In the boost stage of a server power module, one transistor switches up to 16 A against 390 V at 65 kHz; 200,000 are needed a year, and each may give off 10 W. That current is the 14 A crest of the 10 A rms drawn from 100 V mains, with 2 A of ripple on top. It is screwed to an upright, fan-cooled heat sink through an insulating pad, at an M3 thread 20 mm above the board. Measured from that screw's line, the board, 1.6 mm thick, has 1.6 mm holes at −5.45, 0 and 5.45 mm, in a row 3.0 mm out from the sink's face, of which the pad fills 0.5 mm; the neighbouring devices begin at −9 and 9.5 mm, and the sink's fins overhang from 34.9 mm above the board.

Ten watts through an insulating pad calls for a broad, flat back and a screw, which a bought TO-247 MOSFET offers. A 600 V type stands above the 390 V it switches.

At 40 mΩ, even if it carried the full 10 A rms all the time, conduction would cost 10² × 0.04 = 4.0 W with the chip cool. Heating and switching add to that; 8 W in all is an estimate to be tested.

The body is 16 mm wide, 21 high and 5 thick, and leaves 1.0 and 1.5 mm to its neighbours. Its 3.5 mm hole is 14.8 mm above the lower edge, so the body stands from 5.2 to 26.2 mm above the board, below the fins. Three leads at 5.45 mm pitch run straight down to the holes without forming.

The part in CadQuery (millimetres):

```python
"""PFC switch."""

import cadquery as cq

BOARD_T = 1.6
DEVICE_T = 5
DEVICE_HOLE = 20
SHOULDER = 4.3
TO247 = [(x, 0, 1.6) for x in (-5.45, 0, 5.45)]

width = 16
height = 21
under_hole = 14.8
places = TO247

low = DEVICE_HOLE - under_hole
device = (
    cq.Workplane("XY", origin=(0, 0, low))
    .rect(width, DEVICE_T)
    .extrude(height)
    .faces("<Y")
    .workplane(origin=(0, 0, DEVICE_HOLE))
    .hole(2 * 1.75)
)

for x, y, hole in places:
    lead = (
        cq.Workplane("XY", origin=(x, y, low))
        .circle(hole / 2 - 0.15)
        .extrude(-(low + BOARD_T + 1))
    )
    device = device.union(lead)

# the leads' shoulders
shoulders = (
    cq.Workplane("XY", origin=(0, 0, low))
    .pushPoints([(x, 0) for x, _, _ in places])
    .rect(2.4, 0.6)
    .extrude(-SHOULDER)
)

result = device.union(shoulders)
```
